Each boom of a drone carries two lift rotors and comes off for transport. It is drawn up under the wing by two screws; this part takes the front one through the wing. Datum: the centre of the boom's seat, z up, mm.

- Boom side: flat round seat 28 across at z 0, with a pilot 9 across and 10 high that is tapped M5 right through. The pilot locates the boom.
- Wing side: a printed nylon rib with a 12.4 bore, into which the post is bonded with toughened epoxy. Its shoulder faces down at z 3, in a well 32 across.
- Wing's upper surface: z 35. The skin has a 13 mm hole.
- Screw: M5 x 35 with a knurled head 12 across, tightened by hand from above, about 500 N.
- One rotor alone at full thrust: 210 N up on the seat, or 116 N pulling on the screw.
- Rain, -20 to 60 °C; frequent refitting.
- 200 a year.

If the screw squeezed the nylon rib, the rib would creep and the boom would work loose. This post therefore runs right through the wing, and the clamping force passes from screw head to boom in metal only.

It is turned from 6061-T6 and anodised. The seat and the pilot's bore are cut in one chucking, so the boom sits square.

The foot is 28 x 3 mm. It matches the boom's seat and passes the 210 N to the rib's shoulder. The 116 N pulls the other way, and only the epoxy round the post holds it: over 30 mm of bore that makes about 0.1 MPa. The post is 12 mm across and 37 mm long, so it ends 2 mm above the wing and the screw's head never touches the skin. The M5 x 35 screw then has 8 mm of thread in the pilot.

The pilot's bore is 9.1 mm and 10.5 mm deep, with a 0.8 mm lead-in for fitting by feel. It leaves a 1.45 mm wall, where 500 N makes about 10 MPa. Above it, a 5.3 mm hole clears the screw.

The model, in CadQuery:

```python
"""Front hardpoint. A post through the wing, with a wide foot for the boom's yoke"""

import math
import cadquery as cq

ROOT_X, ROOT_Z, DIHEDRAL, INCIDENCE = 105, 227, 1.5, 2
ROOT_CHORD = 276
SWEEP = 0.085
TAPER = 0.112
WING_THICK, WING_CAMBER, EDGE = 0.14, 0.022, 1.0  # EDGE: half the trailing edge
TIE_Y = 76
LOCK_X = 115
BUSH_BORE = 5.3
BUSH_BREAK = 0.4
BOOM_X = 398
BOOM_SCREWS = (79, 210)
SEAT_Z = 218
YOKE_D = 28
FOOT_T = 3
POST_D = 12
PIN_D, PIN_LEN, PIN_PLAY, PIN_BREAK = 9, 10, (0.1, 0.3), 0.8  # the boom's pilots: diameter, height, play in the front and the rear hardpoint, lead-in
WING = (
    cq.Location((ROOT_X, 0, ROOT_Z))
    * cq.Location((0, 0, 0), (0, 1, 0), -DIHEDRAL)
    * cq.Location((0, 0, 0), (1, 0, 0), -INCIDENCE)
)


def foil_point(r, chord, thick, camber=0.0, depth=0.0, edge=EDGE):
    """A point of a four-digit aerofoil: r runs from -1 (trailing edge, below) by 0 (nose) to 1 (trailing edge, above)."""
    def outside(r):
        u = r * r
        half = 5 * thick * chord * (0.2969 * abs(r) - 0.126 * u - 0.3516 * u ** 2 + 0.2843 * u ** 3 - 0.1036 * u ** 4) + edge * u
        return cq.Vector(0, u * chord, 5.2 * camber * chord * u * (1 - u) * (1 - u / 2) + math.copysign(half, r))
    way = (outside(r + 1e-5) - outside(r - 1e-5)).normalized()
    return outside(r) + cq.Vector(0, way.z, -way.y) * depth


def wing_row(x):
    return SWEEP * x, ROOT_CHORD - TAPER * x, WING_THICK, WING_CAMBER, EDGE


def surface_z(row, y, side, depth=0.0):
    lead, chord, thick, camber, edge = row
    return foil_point(side * math.sqrt((y - lead) / chord), chord, thick, camber, depth, edge).z


def wing_level(x, y, side):
    """Height of the wing's top or underside above the floor."""
    point = cq.Location((x - ROOT_X, y, surface_z(wing_row(x - ROOT_X), y, side)))
    return (WING * point).toTuple()[0][2]


LOCKS = [(x, y, math.ceil(wing_level(x, y, 1) + 1.5)) for x, y in [(LOCK_X, TIE_Y), *((BOOM_X, y) for y in BOOM_SCREWS)]]  # where the screws' heads sit: the wing's own lock screw, then the boom's front and rear one


def hardpoint_sizes(k):
    """Length, and the width of the pilot's bore or slot, of the front (0) or the rear one."""
    return LOCKS[k + 1][2] - SEAT_Z, PIN_D + PIN_PLAY[k]


length, bore = hardpoint_sizes(0)
post = (
    cq.Workplane("XY")
    .circle(YOKE_D / 2)
    .extrude(FOOT_T)
    .union(cq.Workplane("XY").circle(POST_D / 2).extrude(length))
    .faces(">Z")
    .edges()
    .chamfer(BUSH_BREAK)
    .cut(cq.Workplane("XY").circle(bore / 2).extrude(PIN_LEN + 0.5))
    .faces("<Z")
    .edges(cq.selectors.RadiusNthSelector(0))
    .chamfer(PIN_BREAK)
    .faces(">Z")
    .workplane(origin=(0, 0, 0))
    .hole(BUSH_BORE)
)

result = post
```
